- Rear end of an oil cylinder that balances a robot's link. It joins the barrel to the rear pivot eye.
- Datum: the pivot's axis, with distances along the cylinder.
- The eye ends at 85 in a flat face, 36 thick and 48 wide, with an M24 thread in its middle. It must not turn on the cap.
- The barrel, 76 outside and 63 inside, begins at 122.
- Four M12 tie rods on a 66 square hold the cylinder together, drawn to 45 kN each, with 24 mm washers.
- The barrel is dry at this end, but must breathe through an M6 membrane vent, 10 across.
- The piston's rear face may come up to 122 plus 16, and the head of its M16 screw stands 16 out of that face; so nothing may project past 122. In work the face runs between 154 and 385, at up to 340 mm/s.
- Pull on the eye: 49 kN in service, 69 kN if the safety disc bursts.
- Outdoor-grade spray; 60 a year.

Nearly everything is round about one axis, so the cap is turned from C45, with the holes and slot milled after. It is painted against the spray; the slot's floor, the barrel's seat, the 40 bore and the rings under the tie rods' washers stay bare, because paint under a tight screw creeps and slackens it. Its diameter is 118, because the tie rods' washers reach 58.7 from the middle.

An M24 screw from the dry side holds the eye. Its head sinks into a 40 bore and ends flush with the barrel's floor, out of the piston's way. Between head and eye 13 of steel remains. If the disc bursts, 69 kN shears it with 69,000 / (π × 36 × 13) = 47 MPa.

A slot 36.5 wide and 3 deep across the rear takes the eye's end and keeps it square. The barrel stands in a 76 seat 8 deep, which centres it. The vent's thread lies 26 off the axis, beside the slot, and its hole opens inside the barrel's bore.

The thread is G1/8, because the brief's M6 membrane vent is too small. At 340 mm/s the piston displaces π/4 × 63² × 340 mm³, or 1.06 litres, each second, while an M6 membrane passes about a litre a minute. With that vent, a fast stroke from 385 to 154 squeezes the air to an eighth, to 8 bar if it stays cool and up to 18 if it keeps its heat, which tears the membrane and lets the spray in. The G1/8 thread is drilled right through at 8.8. It takes a fitting at most 15 across its corners, because the eye's side lies 8 from the thread's middle, and an air hose of 4 bore, no longer than 1 m, that ends where it is dry. By the end of such a stroke the hose holds back about 0.6 bar, which is under 200 N on the piston. The lead engineer is asked to list this fitting and hose in place of the brief's M6 vent.

The model, in FreeCAD:

```python
"""Balancer cap."""

import FreeCAD as App
import Part
from FreeCAD import Vector

BARREL_D = 76
BARREL_X = (122, 432)
TIE_AT = 33
EYE_L = 85
EYE_T = 36
EYE_SLOT, EYE_SCREW, EYE_SINK = (EYE_T + 0.5, 3), (24, 45), 40  # a slot in the cap holds the rear eye square, and a screw from the dry side draws it down on bare faces with 150 kN
CAP_X = EYE_L - EYE_SLOT[1]
CAP_D = 118
VENT_AT, VENT_G = (0, 26), 9.728  # G1/8 for an air hose: the piston displaces a litre a second, too much for a membrane
PITCH = {3: 0.5, 4: 0.7, 5: 0.8, 6: 1, 8: 1.25, VENT_G: 0.907, 10: 1.5, 12: 1.75, 14: 1.5, 16: 2, 20: 1.5, 24: 3}  # M14 and M20 are the fine threads of ports and glands
CLEAR = {3: 3.4, 4: 4.5, 5: 5.5, 6: 6.6, 8: 9, 10: 11, 12: 13.5, 16: 17.5, 20: 22, 24: 26}
LEAD_IN = 0.8


def spun(profile):
    """A solid about z from (diameter, z) points."""
    points = [Vector(d / 2, 0, z) for d, z in profile]
    face = Part.Face(Part.makePolygon(points + points[:1]))
    return face.revolve(Vector(0, 0, 0), Vector(0, 0, 1), 360)


def bored(level, d, depth):
    """A seat with a lead-in: H7, or M7 where it grips a bearing."""
    return spun([(0, level), (d + 2 * LEAD_IN, level), (d, level - LEAD_IN), (d, level - depth), (0, level - depth)])


TIES = [(-TIE_AT, -TIE_AT), (TIE_AT, -TIE_AT), (TIE_AT, TIE_AT), (-TIE_AT, TIE_AT)]
EYE_SCREW_X = BARREL_X[0] - EYE_SCREW[0]  # the screw's head lies flush with the cap's floor

front, (width, depth) = BARREL_X[0] + 8, EYE_SLOT
screw_d = CLEAR[EYE_SCREW[0]]

outside = [(CAP_D - 2, CAP_X), (CAP_D, CAP_X + 1), (CAP_D, front - 1), (CAP_D - 2, front)]
inside = [(screw_d, CAP_X), (screw_d, EYE_SCREW_X - 0.5), (screw_d + 1, EYE_SCREW_X), (EYE_SINK, EYE_SCREW_X), (EYE_SINK, front)]
part = spun(outside + inside[::-1])

part = part.cut(bored(front, BARREL_D, 8))

for x, y in TIES:
    part = part.cut(Part.makeCylinder(CLEAR[12] / 2, front - CAP_X, Vector(x, y, CAP_X)))

slot_l = CAP_D + 24
part = part.cut(Part.makeBox(slot_l, width, depth, Vector(-slot_l / 2, -width / 2, CAP_X)))

vent = Vector(*VENT_AT, CAP_X)
part = part.cut(Part.makeCylinder((VENT_G - PITCH[VENT_G]) / 2, BARREL_X[0] - CAP_X, vent))
part = part.cut(Part.makeCylinder(VENT_G / 2, 10, vent))

result = part
Part.show(result)
```
